Under a server's drive tray, this piece steers fan air into the heat sinks and keeps it from rising through the tray's vented steel floor. Take the floor's top, the centre line and the front drive pins as datum, y rearward. The floor is 1 mm thick, with 3.9 mm holes at (±53.5, 52) and holes 3.9 mm wide and 5.5 mm long across the tray at (−187, 10), (−187, 97), (184, 97) and (193, 10). Above them 1.2 mm is free. Close the front down to z −16 within 50 mm of centre and from 150 to 195 mm off it; heat sinks reach z −13 between 60 and 140 mm. The tray's front face is at y −31, but handle knees reach y −36 at x 123 to 153 on both sides. Fingers must reach tabs at x ±53.5 and ±160.5 above z 18. It is stored at −40 to 65 °C. Yearly need: 20,000.

One moulding in V-0 PC-ABS can be wall, floor plate and skirts at once, with walls of about 2 mm. The plate runs below the vents, and the skirts reach z −16.5. Gussets brace the upright wall.

Six moulded pegs of 3.5 mm pass through the floor and are heat-staked to heads 0.8 mm high, inside the 1.2 mm available. Plastic and steel part company in the cold: 58 × 10⁻⁶ × 190 mm × 60 K is 0.7 mm at the ends. So the two middle pegs locate the baffle, and the outer four slide in their long holes, which allow 1 mm either way. The bosses under the pegs are cored, which keeps their walls at 1.5 mm.

The wall steps forward at both ends to pass the handle knees with 0.4 mm to spare. Four notches, 21 mm wide at the foot and wider above, let a finger in to the tabs.

CAD program (CadQuery, mm):

```python
"""Baffle."""

import cadquery as cq

PITCH = 107
BAYS = [PITCH * (i - 1.5) for i in range(4)]
DIVIDERS = [-PITCH, 0, PITCH]
SIDES = (-1, 1)
DRAFT = 0.6
T = 1
NEAR_Y = -30
BAND_Y = 52
BAFFLE_X, BAFFLE_H, BAFFLE_T, BAFFLE_Y, RECESS_X, RECESS_Y = 200.5, 30, 2, -38.6, 114.5, -36.2
PLATE_Z, PLATE_Y = -4.5, 121  # its plate runs under the floor
SHELF_Y, SKIRT_Z = -44.2, -16.5
SKIRTS = [(-BAFFLE_X, -142.5), (-56, 56), (142.5, BAFFLE_X)]
PEGS = [(-187, 10), (-187, 97), (184, 97), (193, 10), (BAYS[1], BAND_Y), (BAYS[2], BAND_Y)]
BOSS_D, PEG_D, PEG_HEAD_D, PEG_HEAD_H = 6.5, 3.5, 5.5, 0.8


def outline(*corners):
    """A sketch from corners (x, y, radius)."""
    face = cq.Sketch().polygon([c[:2] for c in corners + corners[:1]])
    for x, y, radius in corners:
        if radius:
            face = face.reset().vertices(cq.selectors.NearestToPointSelector((x, y, 0))).fillet(radius)
    return face.reset()


def span(z, x0, x1, y0, y1):
    """A rectangle at height z, ready to extrude."""
    return (
        cq.Workplane("XY", origin=(0, 0, z))
        .moveTo((x0 + x1) / 2, (y0 + y1) / 2)
        .rect(abs(x1 - x0), abs(y1 - y0))
    )


def mirrored(corners):
    """The corners of a right half, then those of the left half."""
    return corners + [(-c[0], *c[1:]) for c in reversed(corners)]


def peg(d, t, head_d, head_h, staked):
    """A moulded peg through one sheet, after or before heat staking."""
    if staked:
        piece = cq.Workplane("XY").circle(d / 2).extrude(t)
        piece = piece.faces(">Z").workplane().circle(head_d / 2).extrude(head_h)
    else:
        piece = cq.Workplane("XY").circle(d / 2).extrude(t + head_h * (head_d / d) ** 2)
    return piece.faces(">Z").edges().fillet(0.3)


staked = True

under, back = PLATE_Z - BAFFLE_T, BAFFLE_Y + BAFFLE_T

wall = mirrored([(RECESS_X, RECESS_Y), (RECESS_X, BAFFLE_Y), (BAFFLE_X, BAFFLE_Y), (BAFFLE_X, back + 0.2),
                 (RECESS_X + 1.6, back + 0.2), (RECESS_X + 1.6, RECESS_Y + 2.2)])
baffle = (
    cq.Workplane("XY", origin=(0, 0, PLATE_Z))
    .polyline(wall)
    .close()
    .extrude(BAFFLE_H - PLATE_Z, taper=DRAFT)
)

# a finger notch at each release tab
notched = outline(*mirrored(
    [(BAFFLE_X + 1, PLATE_Z, 0), (BAFFLE_X + 1, 22, 0), (BAFFLE_X - 0.6, 22, 0), (BAFFLE_X - 0.6, BAFFLE_H, 4)]
    + [(x + u, z, 2.5) for x in BAYS[:1:-1]
       for u, z in ((15, BAFFLE_H), (10.5, 17.5), (-10.5, 17.5), (-15, BAFFLE_H))]
    + [(10.5, BAFFLE_H, 1.5), (9, 26, 1.5)]
))
baffle = baffle.intersect(cq.Workplane("XZ").placeSketch(notched).extrude(-SHELF_Y))

plate = span(under, -BAFFLE_X, BAFFLE_X, BAFFLE_Y, PLATE_Y).extrude(BAFFLE_T)
for x0, x1 in SKIRTS:
    plate = plate.union(span(under, x0, x1, SHELF_Y, BAFFLE_Y).extrude(BAFFLE_T))
baffle = baffle.union(plate)
baffle = (
    baffle.edges("|X")
    .filter(lambda e: abs(e.Center().z - PLATE_Z) < 0.01 and back < e.Center().y < 0)
    .fillet(0.8)
)

for x0, x1 in SKIRTS:  # close the bypasses beside the heat sinks
    skirt = span(under, x0, x1, SHELF_Y, SHELF_Y + BAFFLE_T).extrude(SKIRT_Z - under, taper=DRAFT)
    rounded = span(SKIRT_Z, x0 + 0.2, x1 - 0.2, SHELF_Y, 0).extrude(-SKIRT_Z).edges("|Y").fillet(3)
    baffle = baffle.union(skirt.intersect(rounded))

for x in [0] + [x for x0, x1 in SKIRTS for x in (x0 + 1, x1 - 1)]:
    root = RECESS_Y if abs(x) < RECESS_X else BAFFLE_Y
    gusset = span(PLATE_Z, x - 0.75, x + 0.75, SHELF_Y, root + 1).extrude(16, taper=DRAFT)
    slope = (
        cq.Workplane("YZ", origin=(x, 0, 0))
        .polyline([(SHELF_Y, PLATE_Z), (root + 1, PLATE_Z), (root + 1, 11), (root + 0.3, 11)])
        .close()
        .extrude(1, both=True)
    )
    baffle = baffle.union(gusset.intersect(slope))

for s in SIDES:  # aprons between the skirts
    apron = (
        cq.Workplane("XZ")
        .polyline([(s * 55, under), (s * 55, -9.5), (s * 117, -9.5), (s * 121, -12), (s * 144, -12), (s * 144, under)])
        .close()
        .extrude(-SHELF_Y)
    )
    drafted = span(under, s * 56, s * 143, BAFFLE_Y, back).extrude(-12 - under, taper=DRAFT)
    baffle = baffle.union(drafted.intersect(apron))

for x in DIVIDERS + [s * 190 for s in SIDES]:  # ribs that bear the pan when the tray stands on its skirts
    baffle = baffle.union(
        span(PLATE_Z, x - 0.7, x + 0.7, NEAR_Y, NEAR_Y + 12).extrude(-T - PLATE_Z - 0.2, taper=2)
    )

# cored bosses
bosses = (
    cq.Workplane("XY", origin=(0, 0, PLATE_Z))
    .pushPoints(PEGS)
    .circle(BOSS_D / 2)
    .extrude(-T - PLATE_Z, taper=2)
)
cores = (
    cq.Workplane("XY", origin=(0, 0, under))
    .pushPoints(PEGS)
    .circle(BOSS_D / 2 - 1.5)
    .extrude(4, taper=2)
)
baffle = baffle.union(bosses).cut(cores)

for x, y in PEGS:
    baffle = baffle.union(peg(PEG_D, T, PEG_HEAD_D, PEG_HEAD_H, staked).translate((x, y, -T)))

result = baffle
```
